The lower rear of a tooling rack needs closing, to keep hands and dirt away from hoses. The field is 880 wide and 650 high between T-slot rails and posts. Their slots are 8.2 wide at the mouth and 12.5 deep, and run all round in one plane. A rubber edging strip, which reaches 9 into the slot, grips sheet of 2 to 4 mm.

The closure is built in as the frame goes up and needn't open later. A knee may push its middle with 100 N, and it must not spring out. It should be opaque and match the machine's green covers. Dry hall; four pieces a year.

With slots on all four sides, a flat sheet needs no holes, folds or screws. I take 2 mm 5052 aluminium, laser cut and powder coated green.

It enters each slot by 7, which makes it 894 x 664. The slot is 12.5 deep, so 5.5 remains for the strip's rubber and for errors in the frame. Corners of 3 mm radius keep it from cutting the strip as that is wound round.

A 100 N push bows the middle by at most 12, by plain plate bending. Across the 650 height that draws the edges in by 8/3 x 12²/650 = 0.6 in total, far less than the 7 held on each side. Thicker sheet would add mass for nothing. The panel weighs 3.2 kg.

The model, in OpenSCAD:

```openscad
// Rack rear panel.

$fn = 96;

POST = 80;
X_RACK = -1400;
X_PRESS = 440;
Z_BASE = 170;
Z_SILL = 980;
Z_RACK_BASE = Z_BASE + POST;
SHEET_T = 2;
PANEL_BITE = 7;

// clear width, clear height and thickness of what fills the field of the frame
w = -X_PRESS - X_RACK - POST;
h = Z_SILL - Z_RACK_BASE - POST;
t = SHEET_T;

module slab(size, radius) {
    offset(r = radius)
        square([size[0] - 2 * radius, size[1] - 2 * radius], center = true);
}

linear_extrude(height = t)
    slab([w + 2 * PANEL_BITE, h + 2 * PANEL_BITE], 3);
```
